The back of a toy's round helmet comes off to change the cells, and must look like part of the helmet. IEC 62115 applies: a tool to open it, and screws that stay with the door.

Datum: centre of the middle cell, distances to the rear. The helmet's rounded sections are, as half width / top / bottom: at 5.4 mm, 40.2 / +34.5 / −35.8; at 14.4, 35.2 / +29.6 / −31.3; at 22.4, 27 / +21.6 / −23.8; at 27.9, 16 / +12.2 / −14.8; it closes at about 30.5. The seam lies at 5.4, falling forward 0.7 degrees toward the sides; the lower seam is at height −26.3 in the middle, and also falls 0.7 degrees toward the sides.

Three cells, 14.3 mm across, lie sideways at a pitch of 14.9 and must not jump out of their contacts in a fall. Bosses of 4.6 mm with pilots end at 6.3, 33 mm each side. The screws are 2.3 × 12, with a 1.7 × 7 neck under a 4.4 mm head. 200,000 a year.

The outside is simply the helmet's own surface, cut at the seams, in ABS with a 1.6 mm wall. The upright seam has 0.1 mm of gap. At the lower one the door's edge falls 0.7 degrees toward the sides, as the helmet's ledge does; a level edge would widen the gap there by nearly 0.4 mm. The edge also rises 1 degree to the rear, for draft. The ledge is level in that direction, which leaves a gap of about 0.36 mm in the middle. The helmet's designer is therefore asked, before the moulds are made, to let the ledge rise 1 degree to the rear as well, starting at the upright seam, which lifts it 0.26 mm at the skin in the middle; that leaves 0.1 mm all along.

Keeping the screws is the real task. Each passes a 1.4 mm web with a 1.95 mm hole. The thread is driven through once at assembly; after that the 1.7 mm neck turns freely and the 2.3 mm thread cannot fall back out. When undone, the 5 mm of thread withdraws into a 2.6 mm bore of the same length in front of the web, so the door lifts off cleanly. The heads lie in 4.8 mm recesses.

The posts round the screws end in 4.8 mm sockets that slip over the bosses. These locate the door, so it needs no hooks or hinge.

Two upright ribs inside reach to 0.2 mm from the cells and span all three, which holds them down in a fall. They are 1 mm thick where they meet the 1.6 mm wall, about 60 % of it; at 1.4 mm they would show outside as two sink marks. A 1 mm web across the middle, of the same depth, ties them so that they stay stiff. Draft thins all three to about 0.65 mm at the cells, so the mould's core is split along them to let the air out. Everything draws along one direction, so the mould has no slides.

The part in CadQuery (millimetres):

```python
"""Cell door."""

import math
import cadquery as cq

WALL, THIN, RIB = 1.6, 1.4, 1.2
DRAFT = 0.7
PLAY = 0.2
CLEAR_D = 2.5
RECESS_D = 4.8
BOSS_D = 4.6
HEAD_ROWS = [  # y, lowest z, highest z, half width, its flat part, fullness above and below (2 is an ellipse)
    (-55, 98, 152.4, 42, 14.5, 2.05, 2), (-47, 98, 153, 42.2, 14.5, 2.05, 2), (-39, 98, 154.3, 42.4, 14, 2, 2), (-31, 97.8, 157.7, 42.6, 9, 2, 2),
    (-22, 96.4, 162.7, 42.7, 3, 2, 2), (-12, 94, 167.2, 42.8, 0, 2.05, 2), (-2, 93, 169.3, 42.8, 0, 2.1, 2), (9, 93.5, 168.9, 42.3, 0, 2.3, 2.1),
    (19, 96, 166.3, 40.2, 0, 2.5, 2.35), (28, 100.5, 161.4, 35.2, 0, 2.4, 2.3), (36, 108, 153.4, 27, 0, 2.2, 2.2), (41.5, 117, 144, 16, 0, 2.1, 2.1),
    (44, 127, 134, 4, 0, 2, 2)]
CELL_D = 14.3
TRAY_AT, DOOR_Y, DOOR_Z, DOOR_SCREW_X, TRAY_BOSS_Y = (0, 13.6, 131.8), 19, 105.5, 33, 19.9
NECK_HOLE_D = 1.95
CAPTIVE_THREAD_L = 5
DOOR_SEAT_Y = TRAY_BOSS_Y + CAPTIVE_THREAD_L + THIN
Y = cq.Vector(0, 1, 0)


def tan(degrees):
    return math.tan(math.radians(degrees))


def polar(r, degrees):
    return r * math.cos(math.radians(degrees)), r * math.sin(math.radians(degrees))


def peg(root, way, d, length, draft=DRAFT):
    """A boss, peg or core pin: d across at its tip, and wider by the draft toward its root."""
    if not draft:
        return cq.Solid.makeCylinder(d / 2, length, cq.Vector(root), way)
    return cq.Solid.makeCone(d / 2 + length * tan(draft), d / 2, length, cq.Vector(root), way)


def head_edge(y, z0, z1, half, flat, above, below, side):
    """One side of the helmet's section, from seam to seam, leaning in from the seam by the draft."""
    mid, high, lean, points = (z0 + z1) / 2, (z1 - z0) / 2, tan(2 * DRAFT), []
    for k in range(17):
        c, s = polar(1, 180 * k / 16)
        fullness, r = above if c > 0 else below, 1
        for _ in range(12):  # out along the ray, until it meets the section
            r *= (abs(r * c) ** fullness + (max(r * s * half - flat, 0) / (half - flat)) ** fullness) ** (-0.7 / fullness)
        out = half * r * s
        points.append(cq.Vector(side * out, y, mid + (high - lean * out) * r * c))
    tangents = [cq.Vector(side, 0, -lean), cq.Vector(-side, 0, -lean)]
    return cq.Edge.makeSpline(points, tangents, parameters=list(range(17)))


def helmet(inset=0.0):
    """The helmet, so far under its skin."""
    wires = []
    for k, (y, z0, z1, half, *form) in enumerate(HEAD_ROWS):
        before, after = HEAD_ROWS[max(k - 1, 0)], HEAD_ROWS[min(k + 1, len(HEAD_ROWS) - 1)]
        slope = math.atan2(before[3] - after[3], after[0] - before[0])
        shrink = inset * math.cos(slope)
        row = (y - inset * math.sin(slope), z0 + shrink, z1 - shrink, half - shrink, *form)
        wires.append(cq.Wire.assembleEdges([head_edge(*row, 1), head_edge(*row, -1)]))
    return cq.Workplane(obj=cq.Solid.makeLoft(wires))


def door_side():
    """All that lies behind the door's seam, which falls away from the middle by the draft."""
    front = DOOR_Y + PLAY / 2
    side = front - 60 * tan(DRAFT)
    return (
        cq.Workplane("XY", origin=(0, 0, 80))
        .polyline([(-60, side), (0, front), (60, side), (60, 70), (-60, 70)])
        .close()
        .extrude(110)
    )


def ledge_side():
    """All that lies under the door's lower seam, which falls toward the sides as the helmet's ledge does, and rises to the rear for draft."""
    side = -60 * tan(DRAFT)
    return (
        cq.Workplane("XZ", origin=(0, 40, 0))
        .polyline([(-60, -30), (60, -30), (60, side), (0, 0), (-60, side)])
        .close()
        .extrude(50)
        .rotate((0, 0, 0), (1, 0, 0), 1)
        .translate((0, DOOR_Y, DOOR_Z + PLAY / 2))
    )


def make_door():
    """The back of the helmet, over the cells. It sits on the tray's bosses. Each screw is first driven through
    a hole smaller than its thread, in which its neck then turns; undone, its thread lies in the bore in front of that hole.
    Here y points to the rear and z up, and the centre of the middle cell is at TRAY_AT, not at the origin."""
    front, z = DOOR_Y + PLAY / 2, TRAY_AT[2]
    edge = front - DOOR_SCREW_X * tan(DRAFT) + 0.1

    room = helmet(WALL)
    for x in (DOOR_SCREW_X, -DOOR_SCREW_X):
        room = room.cut(peg((x, 40, z), -Y, RECESS_D + 2 * RIB, 40 - edge))
    # two ribs keep the cells down, and a web ties them
    rib_l = 46 - (TRAY_AT[1] + CELL_D / 2 + 0.2)
    for x, width, height in (
        (11.05, 1.1, 37),  # 1 mm thick at the wall, against sink marks
        (-11.05, 1.1, 37),
        (0, 22, 1.06),
    ):
        room = room.cut(
            cq.Workplane("XZ", origin=(x, 46, z)).rect(width, height).extrude(rib_l, taper=0.5)
        )

    door = helmet().intersect(door_side()).cut(ledge_side()).cut(room)
    for x in (DOOR_SCREW_X, -DOOR_SCREW_X):
        door = (
            door.cut(peg((x, 40, z), -Y, RECESS_D, 40 - DOOR_SEAT_Y))
            .cut(peg((x, TRAY_BOSS_Y, z), -Y, BOSS_D + PLAY, 3, 0))
            .cut(peg((x, TRAY_BOSS_Y, z), Y, CLEAR_D + 0.1, CAPTIVE_THREAD_L))
            .cut(peg((x, DOOR_SEAT_Y, z), -Y, NECK_HOLE_D, THIN, 0))
        )
    return door


result = make_door()
```
